This part closes the top of a telescope mount's three-legged pier and carries the plate on which the mount turns. Positions are from the pier's axis.

- Three legs stand under it at 60°, 180° and 300°. Their tops are 20 mm wide and run from 63 to 93 mm radius. Each has M5 threads, 13 mm deep, at 70 and 86 mm.
- The plate above rests flat on it out to 81 mm radius. It is centred by a spigot 47.96 mm across and 3 mm long.
- The plate has M8 threads at 42 mm radius, at 0°, 120° and 240°. Its screws come up from below, between the legs.
- Load: about 270 N down and 20 N m of tipping.
- Dew at night.
- 60 a year.

The flange has to join three legs to a flat plate without anything standing proud between them. It is a disc of 6061-T6, turned from a sawn slice and then drilled, and anodised against dew.

At 187 mm across, it just covers the leg tops, which end at 93 mm radius. The 48 mm bore takes the plate's spigot with 0.04 mm of play, so the bore centres the plate and the M8 screws only clamp. Their holes are 9 mm.

The six leg screws go in from above, and the inner three lie under the plate. Their counterbores are 5.5 mm deep for 5 mm heads, which leaves each head 0.5 mm below the face. With 10 mm of thickness, 4.5 mm remains under each head. An M5 x 16 screw then reaches 11.5 mm into the leg, within its 13 mm thread.

The model, in build123d:

```python
"""Top flange."""

import math
from build123d import *

EDGE, LEAD = 0.8, 0.4  # chamfer of outer edges, lead-in of seats and spigots
CLEAR = {2.5: 2.9, 3: 3.4, 4: 4.5, 5: 5.5, 6: 6.6, 8: 9}
SINK_D = {3: 6.1, 4: 7.6, 5: 9.2, 6: 11, 8: 14}
LEG_ANGLES = (60, 180, 300)
LEG_SCREWS = (70, 86)
FLANGE_D = 187
FLANGE_HOLE = 48
TOP_T = 10
PLATE_SCREW_R = 42
DOWN = (Align.CENTER, Align.CENTER, Align.MAX)
CUT = Mode.SUBTRACT


def polar(r, angle):
    return r * math.cos(math.radians(angle)), r * math.sin(math.radians(angle))


def drill(d, depth):
    Cylinder(d / 2, depth, align=DOWN, mode=CUT)


def seat(d, depth):
    """A bore with its lead-in."""
    drill(d, depth)
    Cone(d / 2, d / 2 + LEAD, LEAD, align=DOWN, mode=CUT)


def counterbored(d, depth, sunk):
    drill(CLEAR[d], depth)
    drill(SINK_D[d], sunk)


def facing(normal, *points):
    """Locations on a face that looks along normal."""
    return Locations(*[Plane(origin=p, z_dir=normal).location for p in points])


def on_top(z, points):
    return facing((0, 0, 1), *[(x, y, z) for x, y in points])


def turned(profile):
    """Revolves a half section (radius, z) about z."""
    revolve(Face(Wire.make_polygon([(r, 0, z) for r, z in profile])), Axis.Z)


def sleeve(inside, outside, low, high, edge=LEAD):
    """The half section of a ring or, with no inside, a pin, chamfered outside."""
    return [(inside / 2, low), (outside / 2 - edge, low), (outside / 2, low + edge), (outside / 2, high - edge), (outside / 2 - edge, high), (inside / 2, high)]


LEG_SCREW_PLACES = [polar(r, angle) for angle in LEG_ANGLES for r in LEG_SCREWS]
PLATE_SCREW_PLACES = [polar(PLATE_SCREW_R, angle + 60) for angle in LEG_ANGLES]

with BuildPart() as flange:
    turned(sleeve(0, FLANGE_D, 0, TOP_T, EDGE))
    with on_top(TOP_T, [(0, 0)]):
        seat(FLANGE_HOLE, TOP_T)
    with on_top(TOP_T, LEG_SCREW_PLACES):
        counterbored(5, TOP_T, 5.5)
    with on_top(TOP_T, PLATE_SCREW_PLACES):
        drill(CLEAR[8], TOP_T)

result = flange.part
```
